A pod sits on three pins on an 8 mm aluminium fork. If it lands askew, its rear edge drops onto the fork behind the rear pin and scrapes the anodised surface. I want that spot protected.

Measure from the rear pin's centre, backward along the fork. The pin is 12 mm thick. The pod's rear edge can come down as far back as 99 mm. A stop standing above the fork begins at 102 mm. Slots through the fork lie 62 mm to each side of the middle, between 39 and 62 mm back. Nothing may stand above the fork's surface. The fork can be milled to suit, but no deeper than 1 mm, because a cable groove runs underneath.

The load is a 10 kg pod, 100 N, sliding a little. The surface is wiped with alcohol and must not shed. One per vehicle, 300 a year.

A thin hard sheet let into the fork solves this without adding height. I choose 304 stainless, 0.8 mm thick: harder than the fork's aluminium under its thin anodised skin, passivated and easy to wipe. The glue needs room under it too. In a pocket only as deep as the sheet, 0.8 mm, the plate would stand above the surface by the thickness of the glue, about 0.1 mm. So I ask the fork's designer to deepen the pocket from 0.8 mm to 0.95 mm, ±0.05 mm, which stays within the 1 mm allowed over the cable groove. The plate is modelled with its top level with the fork's. The sheet can run about 0.05 mm thick, so a flat block that rests on the fork to both sides must press the plate down until the glue sets. In the shallowest pocket that leaves 0.90 - 0.85 = 0.05 mm for the glue, enough for a liquid epoxy.

The plate is 60 mm wide and 78 mm long. It starts 22 mm behind the pin's centre and ends at 100 mm, so it covers the 99 mm where the pod's edge can land and stops 2 mm short of the stop. It guards only the middle, 30 mm to each side, and stays well inside the slots at 62 mm.

The corners have a 4 mm radius, which an 8 mm cutter leaves in the pocket. It is a flat laser-cut blank without holes, so there are no screw heads to catch the pod or hold dirt; it is glued in.

The model, in build123d:

```python
"""Heel plate. The rear pin's centre lies at x = 0, y = -177; backward is +y, and the fork's top is z = 0."""

import math
from build123d import *

HEEL_PLATE = (30, (-155, -77))
FORK_SHEET = 0.8


def both(value, about=0):
    return (about - value, about + value)


ALONG = {"x": (1, 0, 0), "y": (0, 1, 0), "z": (0, 0, 1)}


def across(axis, at):
    return {"x": Plane.YZ.offset(at), "y": Plane.XZ.offset(-at), "z": Plane.XY.offset(at)}[axis]


def outline(*corners):
    """A sketch through corners (u, v); (u, v, radius) is rounded, and (u, v, -size) chamfered."""
    points, ends = [Vector(c[0], c[1]) for c in corners], []
    for k, corner in enumerate(corners):
        p, radius = points[k], corner[2] if len(corner) > 2 else 0
        a, b = (points[k - 1] - p).normalized(), (points[(k + 1) % len(points)] - p).normalized()
        half = math.radians(a.get_angle(b)) / 2
        if radius > 0:
            ends.append((p + a * (radius / math.tan(half)), p + (a + b).normalized() * (radius / math.sin(half) - radius), p + b * (radius / math.tan(half))))
        else:
            ends += [(p - a * radius,), (p - b * radius,)]
    edges = []
    for here, there in zip(ends, ends[1:] + ends[:1]):
        if len(here) == 3:
            edges.append(Edge.make_three_point_arc(*here))
        if (there[0] - here[-1]).length > 1e-6:
            edges.append(Edge.make_line(here[-1], there[0]))
    face = Face(Wire(edges))
    return face if face.normal_at().Z > 0 else -face


def box_corners(us, vs, radius=0):
    return [(us[0], vs[0], radius), (us[1], vs[0], radius), (us[1], vs[1], radius), (us[0], vs[1], radius)]


def oblong(us, vs, radius=0):
    return outline(*box_corners(us, vs, radius))


def pad(sketch, axis, span, mode=Mode.ADD):
    """Extrudes a sketch over a span of the axis."""
    extrude(across(axis, min(span)) * sketch, amount=abs(span[1] - span[0]), dir=ALONG[axis], mode=mode)


with BuildPart() as plate:
    pad(oblong(both(HEEL_PLATE[0]), HEEL_PLATE[1], 4), "z", (-FORK_SHEET, 0))

result = plate.part
```
